A welded cabinet frame for a glue dispensing machine needs members that run from front to back and carry its two sheet decks.

- Each member joins a front and a rear cross member or upright, whose facing sides are 660 mm apart. These neighbours are 40 mm square.
- Its top carries the deck, and must lie level with the tops of the cross members.
- Worst load: one full glue tank, 510 N, taken at mid-span.
- The finished frame goes through a curing oven at about 200 °C.
- Indoor workshop, with occasional resin spills.
- One pattern must serve all eight places in a machine: 960 a year.

The member has to match 40 mm neighbours and carry 510 N over 660 mm. I use 40 x 40 x 2 mm square tube in S235, sawn square at both ends, so it butts flat against the neighbours and needs no notching.

Bending is 510 x 660 / 4 = 84 N m. At the vent hole the section modulus is about 3,300 mm³, which gives 25 MPa, and the sag is about 0.2 mm. Strength would allow less wall, but 2 mm is comfortable to weld.

Welding closes both ends, and trapped air would expand in the curing oven and blow through the coating or the last weld. One 4 mm vent hole at mid-length, through one wall only, lets it out. The rail is fitted with this hole facing down, away from the deck and from spills. As the hole is central, the rail has no front or rear end and one drilling jig serves all eight.

The model, in CadQuery:

```python
"""Side rail, along Z from one end at z = 0. Its +Y face, with the vent hole, is the underside in the frame; -Y carries the deck."""

import cadquery as cq

DEPTH = 740
TUBE, TUBE_WALL, INNER_R = 40, 2, 1
HALF = TUBE / 2
SIDE_SPAN = DEPTH - 2 * TUBE
VENT_D = 4

bore = (
    cq.Workplane("XY")
    .rect(TUBE - 2 * TUBE_WALL, TUBE - 2 * TUBE_WALL)
    .extrude(SIDE_SPAN)
    .edges("|Z")
    .fillet(INNER_R)
)
tube = (
    cq.Workplane("XY")
    .rect(TUBE, TUBE)
    .extrude(SIDE_SPAN)
    .edges("|Z")
    .fillet(TUBE_WALL + INNER_R)
    .cut(bore)
)

# weld vent
vent = cq.Workplane("XZ", origin=(0, HALF, SIDE_SPAN / 2)).circle(VENT_D / 2).extrude(HALF)

result = tube.cut(vent)
```
